This is the upper deck of a small indoor quadcopter. It ties four arm roots together and carries equipment. Datum: centre line x = 0, y toward the nose (mm).

- Arm roots: origins (±49, 75), pointing outward and 21° forward; (±40, −25), pointing outward and 40° aft. Each has M2.5 threads at 0 along and ±11.5 across, and at 19.5 inboard and ±8 across.
- A circuit board 36 square hangs below, centred at (0, 31.5), its top face 2.6 under the deck. It is tied at two opposite corners, and its wires are soldered from above.
- On top: 300 g of payload centred at (0, 68), a receiver 43 × 26 near (0, 99), and a power module strapped down near (8, −134).
- M3 spacers may be added later at (±43.5, 110), (±31, −89) and (±31, −150).
- Worst handling load: a 20 N thumb at y = −150.
- One a year, at low cost.

A flat piece with many holes, made once, suits the laser, and cast acrylic is cheap. The thumb load sets the thickness. At 4 mm, the first row of louvres in the 54 mm tail has 29 mm of solid width, so 20 N × 100 mm / 77 mm³ = 26 MPa. I estimate 56 MPa in the tail's root corners, against about 70 for the material. A 3 mm sheet would reach about 100 MPa there.

A 50 mm square window leaves 7 mm round the board for the soldering iron. Lugs in its corners, with 3.4 mm holes on a 45 mm square, take the board's ties. Sixteen 2.9 mm holes match the arm roots. Long slots in the tail pass the module's strap, and small ears carry the spacer holes that lie outside the tail's edge. The nose ends in two prongs.

CAD program (build123d, mm):

```python
"""Top plate."""

import math
from build123d import *

FRONT_ROOT, FRONT_SWEEP = (49, 75), 21
REAR_ROOT, REAR_SWEEP = (40, -25), -40
PLATE_T = 4  # the tail bears 20 N at its end
ROOT_FACE = 6.5
OUTER_SCREWS = [(0, 11.5), (0, -11.5)]
INNER_SCREWS = [(-19.5, 8), (-19.5, -8)]
WAIST_AT, WAIST_HALF, WAIST_R = 75, 11.6, 600
PAD_R = 20
SCREW_HOLE, SPACER_HOLE = 2.9, 3.4
SPACER_HOLES = [(43.5, 110), (31, -89), (31, -150)]  # no spacers are fitted
NOSE_SLOT_AT, NOSE_SLOT = (61, 134.5), (14, 3)
TOP_NOSE, TOP_FORK, TOP_PRONG = 143.5, 111.5, (45, 64.5)
PLATE_WAIST = (44, 20)
TOP_TAIL = 27
TAIL_ROOT = -41
TAIL_END = -154
EAR_R = 4.2
STACK_Y, STACK_WINDOW, STACK_SQUARE, STACK_LUG = 31.5, 50, 45, 4.5
ROOT_SLOT_AT, ROOT_SLOT = -9, (20, 11.5)
REAR_WINDOW_Y, REAR_WINDOW = -23.5, (26, 24)
AERIAL_HOLES = (11.5, -39)
STRAP_X, STRAP_SLOT, BAYS = 15.5, (43, 3.5), (-68, -122)
LOUVRE, LOUVRE_PITCH, LOUVRES = (18, 3.5), 6, 7
TIE_SLOT_AT, TIE_SLOT = (1, 85.5), (10, 3)


def both(points):
    """Points and their mirror images across the centre line."""
    return [(side * x, y) for x, y in points for side in (1, -1)]


def half_width(x):
    """Half the arm's width at x: each flank is one flat arc."""
    return WAIST_HALF + WAIST_R - math.sqrt(WAIST_R**2 - (x - WAIST_AT) ** 2)


def rounded_outline(corners):
    """A face through corners (x, y, radius)."""
    with BuildSketch() as face:
        with BuildLine():
            Polyline(*[c[:2] for c in corners], close=True)
        make_face()
        for x, y, radius in corners:
            if radius:
                fillet(face.vertices().sort_by_distance((x, y, 0))[0], radius)
    return face.sketch


def mirrored(corners):
    """The corners of a right half, continued round the left half."""
    return corners + [(-x, y, r) for x, y, r in reversed(corners)]


def arm_place(root, sweep, side):
    return Location((side * root[0], root[1], 0), (0, 0, sweep if side > 0 else 180 - sweep))


def on(place, x, y, z=0):
    """Where a point of a placed piece lies in the product."""
    return tuple((place * Pos(x, y, z)).position)


ARMS = [arm_place(FRONT_ROOT, FRONT_SWEEP, 1), arm_place(REAR_ROOT, REAR_SWEEP, -1), arm_place(FRONT_ROOT, FRONT_SWEEP, -1), arm_place(REAR_ROOT, REAR_SWEEP, 1)]
FRONT_RIGHT, REAR_LEFT, FRONT_LEFT, REAR_RIGHT = ARMS


def root_holes(pattern):
    return [on(place, x, y)[:2] for place in ARMS for x, y in pattern]


def plate_outline(nose, tail):
    """A plate's edge: its nose, straight ends over the arm roots, a hollow waist between them, and its tail."""
    root = half_width(ROOT_FACE)
    front, front_side, rear_side, rear = (on(place, ROOT_FACE, y)[:2] for place in (FRONT_RIGHT, REAR_RIGHT) for y in (root, -root))
    shape = rounded_outline(mirrored([*nose, (front[0] - 1, front[1] + 2.5, 3), (*front_side, 3), (*rear_side, 3), (*rear, 4), *tail]))
    with BuildSketch() as outline:
        add(shape)
        for side in (1, -1):
            with BuildLine():
                start, middle, end = ((side * x, y) for x, y in (front_side, PLATE_WAIST, rear_side))
                ThreePointArc(start, middle, end)
                Polyline(end, (end[0] + side * PAD_R, end[1]), (start[0] + side * PAD_R, start[1]), start)
            make_face(mode=Mode.SUBTRACT)
    return outline.sketch


def top_plate_outline():
    inner, outer = TOP_PRONG
    outline = plate_outline(
        [(inner, TOP_FORK, 12), (inner, TOP_NOSE, 3), (outer, TOP_NOSE, 2), (outer, TOP_FORK - 1, 12)],
        [(TOP_TAIL, TAIL_ROOT, 2), (TOP_TAIL, TAIL_END, 0)])
    with BuildSketch() as plate:
        add(outline)
        for x, y in both(SPACER_HOLES[1:]):  # ears for the tail's spacers
            with Locations((x / 2, y)):
                SlotCenterToCenter(abs(x), 2 * EAR_R)
        fillet(plate.vertices().filter_by(lambda v: abs(abs(v.X) - TOP_TAIL) < 0.01 and TAIL_END + 1 < v.Y < BAYS[0]), 2)
    return plate.sketch


outline = top_plate_outline()
with BuildPart() as plate:
    extrude(outline, amount=PLATE_T, dir=(0, 0, 1))
    with BuildSketch():  # window over the stack, with a lug in each corner
        with Locations((0, STACK_Y)):
            Rectangle(STACK_WINDOW, STACK_WINDOW)
            with GridLocations(STACK_SQUARE, STACK_SQUARE, 2, 2):
                Circle(STACK_LUG, mode=Mode.SUBTRACT)
        fillet(vertices(), 1.5)
    extrude(amount=PLATE_T, mode=Mode.SUBTRACT)
    with BuildSketch():
        with Locations((0, STACK_Y)), GridLocations(STACK_SQUARE, STACK_SQUARE, 2, 2):
            Circle(SPACER_HOLE / 2)
        with Locations(*root_holes(OUTER_SCREWS + INNER_SCREWS)):
            Circle(SCREW_HOLE / 2)
        with Locations(*both(SPACER_HOLES + [AERIAL_HOLES])):
            Circle(SPACER_HOLE / 2)
        with Locations(*[place * Pos(ROOT_SLOT_AT, 0) for place in ARMS]):
            SlotOverall(*ROOT_SLOT)
        with Locations((0, REAR_WINDOW_Y)):
            RectangleRounded(*REAR_WINDOW, 2)
        with Locations(*both([NOSE_SLOT_AT])):
            SlotOverall(*NOSE_SLOT, rotation=90)
        with Locations(TIE_SLOT_AT):
            SlotOverall(*TIE_SLOT)
        with Locations(*[(0, y) for y in BAYS]):  # slots for the power module's strap, and louvres
            with GridLocations(2 * STRAP_X, 0, 2, 1):
                SlotOverall(*STRAP_SLOT, rotation=90)
            with GridLocations(0, LOUVRE_PITCH, 1, LOUVRES):
                SlotOverall(*LOUVRE)
    extrude(amount=PLATE_T, mode=Mode.SUBTRACT)

result = plate.part
```
